A glass lifter's cup frame is turned by hand about a spindle, and this piece joins the frame's 60 mm square beam to the spindle and lets the frame be locked every 45°. From the spindle's axis, the spindle offers a 49.95 mm pilot 8 mm high and a 140 mm flange with six M12 threads on a 60 mm radius, at 55, 90 and 125° to each side of the beam's line; a 12 mm locking pin reaches 10 mm in at a radius of 100 mm, and a hardened 10 mm dowel, on the beam's line at 79 mm, must be held fast as the frame's end stop. A 400 kg pane may be gripped 100 mm off centre, which makes about 400 N m, and 150 are needed a year.

A 12 mm S355 plate covers the pilot and the whole reach of the locking pin. At 250 mm across it leaves almost 19 mm of metal outside the pin's holes. The beam is welded across its front.

Locked, 400 N m at 100 mm is 4 kN on one hole, or 33 MPa over 12 × 10 mm, so plain plate will do without hardened bushes. The eight holes are 12.5 mm, so the pin finds them by hand, at the price of a little play at the glass.

The 13.5 mm screw holes lie beside the beam and leave about 10 mm between it and the screw heads. The centre hole is 50.3 mm.

The dowel's hole is reamed to 9.97 mm to grip it, and the beam behind keeps it from being driven through. The outline is laser-cut, but the locking holes are milled from the back after welding, so that the weld cannot shift them and the two behind the beam do not cut into it.

The model, in build123d:

```python
"""Index disc."""

import math
from build123d import *

PLATE = 12
SLIP = 0.3  # the centre hole is so much wider than the pilot's nominal 50 mm
CLEAR = {3: 3.4, 4: 4.5, 5: 5.5, 6: 6.6, 8: 9, 10: 11, 12: 13.5}  # clearance holes, ISO 273
DISC_D = 250
INDEX_R = 100
INDEX_STEP = 45
SPINDLE_PILOT = (50, 8)
SPINDLE_BOLT, SPINDLE_BOLT_R, SPINDLE_BOLT_ANGLES = 12, 60, (55, 90, 125)  # on both sides of the beam
DOG_R = 79
STOP_DOWEL = (10, 24)
DOWEL_HOLE = STOP_DOWEL[0] - 0.03  # reamed under size, to grip the hardened dowel
INDEX_PLUNGER = dict(d=20, pitch=1.5, thread=33, pin=12, travel=12, flats=22, boss=30)
INDEX_HOLE = INDEX_PLUNGER["pin"] + 0.5


def polar(r, degrees, about=(0, 0)):
    return (about[0] + r * math.cos(math.radians(degrees)), about[1] + r * math.sin(math.radians(degrees)))


SPINDLE_BOLTS = [polar(SPINDLE_BOLT_R, way * angle) for way in (-1, 1) for angle in SPINDLE_BOLT_ANGLES]


def holes(d, *places):
    with Locations(*places):
        Hole(d / 2)


def step(d, z0, z1, mode=Mode.ADD):
    """A cylinder about Z, from z0 to z1."""
    with Locations((0, 0, (z0 + z1) / 2)):
        Cylinder(d / 2, abs(z1 - z0), mode=mode)


with BuildPart() as disc:
    step(DISC_D, 0, PLATE)
    holes(SPINDLE_PILOT[0] + SLIP, (0, 0))
    holes(CLEAR[SPINDLE_BOLT], *SPINDLE_BOLTS)
    holes(DOWEL_HOLE, (-DOG_R, 0))
    with PolarLocations(INDEX_R, 360 // INDEX_STEP):
        Hole(INDEX_HOLE / 2)

result = disc.part
```
